The thumb of a prosthetic hand swings by hand across the palm. This part is fixed to the palm and carries the thumb. The swing axis is x; y points out of the palm, z toward the thumb's tip.

- Palm pocket: x = −22 to 15, floor at y = −8, lower end at z = −18.3, corners rounded to 4.5 mm. The wall behind is 1.8 mm and can be reached from inside.
- Thumb: a barrel 15.2 mm across on the axis, with gaps for supports at x = 4.7 to 10.3 and −13.5 to −5.2, 5.6 mm in radius.
- Each gap also opens over 200° for stops. At one end of the swing one edge stands at 115° from y toward z; at the other end, 68° on, the other edge stands at 247°.
- A 3 mm pin enters the front support. The knurled shaft of a friction unit, 5 × 7.5 mm, is held by the rear one and passes 1.5 N m.
- A 0.7 mm cord crosses the axis at x = 0 and runs into the palm, sloping 19°. It pulls with up to 107 N.
- 200 a year.

Lugs, stops and a hollow for the barrel grow out of one plate. Sintered PA12 gives that shape directly. The two lugs are then drilled in line, and the rear one is reamed for the friction shaft.

The plate is 5 mm thick and fits the pocket with 0.3 mm of play. A trough of 15.8 mm clears the turning barrel. The front lug is 5 mm wide with a 3.1 mm hole for the pin. The rear lug is 7.7 mm wide because it passes the friction torque: 1.5 N m on a 5 mm shaft is 600 N at its surface, about 5 MPa over the knurl. That holds only if the ridges bite. In a bore of 4.97 mm, a plain pin's press fit, they would sink in by 0.015 mm. Some 31 ridges, 0.5 mm apart and 7.2 mm long in the lug, would then have 3.3 mm² of flank, and 600 N on it is about 180 MPa, where PA12 bears some 48. The shaft would slip. The rear bore is therefore 4.7 mm: the ridges bite 0.15 mm, and the flanks bear 18 MPa.

Each lug also carries stop faces at 115° and 247°, so the two share the blow at either end of the swing.

Two countersunk screws hold the plate's lower end from outside. Two more come from inside the palm into the lugs' tails, 17 mm away, so the thumb cannot pry the plate up. A slot 2.4 mm wide lets the cord through.

CAD program (CadQuery, mm):

```python
"""Thumb swivel."""

import math
import cadquery as cq

LEAD_IN, KNURL_BITE = 0.3, 0.15  # KNURL_BITE: the friction shaft's ridges sink so deep into the nylon
BARREL_R = 7.6
POCKET_X = (-22, 15)
POCKET_FLOOR = -8
POCKET_EDGE = -18.3
POCKET_WALL = 1.8
LEAF_THICK, LEAF_SEAT, LEAF_SCREWS, LEAF_SCREW_Z, LEAF_BOW = 5, 4.2, (4.6, -10.4), -12.5, 3.2
LEAF_LUGS, LEAF_LUG_R, LEAF_STOPS, LEAF_TAIL, TAIL_SCREWS, TAIL_SCREW_Z = ((5, 10), (-13.2, -5.5)), 5.3, (115, 247), 7.2, (7.5, -8), 4.5
SWING_BORE = 3.1
LUG_PLAY = 0.3
FRICTION_SHAFT = (5, 7.5)
CORD_SLOPE = 19


def seat(d, depth, over=0.5):
    """A bore with a lead-in, going along +x from the origin."""
    return (
        cq.Workplane("XY")
        .polyline([(-over, 0), (-over, d / 2 + LEAD_IN), (0, d / 2 + LEAD_IN), (LEAD_IN, d / 2), (depth, d / 2), (depth, 0)])
        .close()
        .revolve(360, (0, 0, 0), (1, 0, 0))
    )


def countersink(d, depth, over=2):
    """The clearance hole and 90 degree seat of a countersunk screw whose head lies at the origin, facing +y."""
    head, hole = 0.95 * d, d / 2 + 0.15
    return (
        cq.Workplane("XY")
        .polyline([(0, over), (head + 0.1, over), (head + 0.1, -0.1), (hole, hole - head - 0.2), (hole, -depth), (0, -depth)])
        .close()
        .revolve(360, (0, 0, 0), (0, 1, 0))
    )


x0, x1, edge = POCKET_X[0] + 0.3, POCKET_X[1] - 0.3, POCKET_EDGE + 0.3
leaf = (
    cq.Workplane("XZ", origin=(0, POCKET_FLOOR, 0))
    .moveTo(x0, edge + LEAF_BOW)
    .threePointArc(((x0 + x1) / 2, edge), (x1, edge + LEAF_BOW))
    .lineTo(x1, -4)
    .lineTo(x0, -4)
    .close()
    .extrude(-LEAF_THICK)
    .edges("%CIRCLE")
    .edges(">Y")
    .fillet(0.8)
)
leaf = leaf.cut(cq.Workplane("YZ", origin=(-30, 0, 0)).circle(BARREL_R + LUG_PLAY).extrude(60))

# each lug has a stop for either end of the swing, and a tail that is screwed down from inside the palm
upper_stop, lower_stop = (math.tan(math.radians(angle)) for angle in LEAF_STOPS)
tail = [
    (0, 0),
    (LEAF_TAIL / upper_stop, LEAF_TAIL),
    (POCKET_FLOOR, LEAF_TAIL),
    (POCKET_FLOOR, -7.5),
    (-7.5 / lower_stop, -7.5),
]
for x0, x1 in LEAF_LUGS:
    plane = cq.Workplane("YZ", origin=(x0, 0, 0))
    lug = (
        plane.polyline(tail).close().extrude(x1 - x0)
        .union(plane.circle(LEAF_LUG_R).extrude(x1 - x0))
        .cut(plane.circle(SWING_BORE / 2).extrude(x1 - x0))
    )
    leaf = leaf.union(lug)

leaf = leaf.cut(seat(FRICTION_SHAFT[0] - 2 * KNURL_BITE, FRICTION_SHAFT[1] + 1).translate((LEAF_LUGS[1][0], 0, 0)))

cord = (
    cq.Workplane("XY")
    .box(2.4, 8.8, 25, centered=False)
    .translate((-1.2, -0.8, -25))
    .rotate((0, 0, 0), (1, 0, 0), -CORD_SLOPE)
)
leaf = leaf.cut(cord)

for x in LEAF_SCREWS:
    leaf = leaf.cut(countersink(2, 6).translate((x, POCKET_FLOOR + LEAF_SEAT, LEAF_SCREW_Z)))

tail_holes = (
    cq.Workplane("XZ", origin=(0, POCKET_FLOOR - POCKET_WALL, 0))
    .pushPoints([(x, TAIL_SCREW_Z) for x in TAIL_SCREWS])
    .circle(1.7 / 2)
    .extrude(-6.7)
)
leaf = leaf.cut(tail_holes)

result = leaf
```
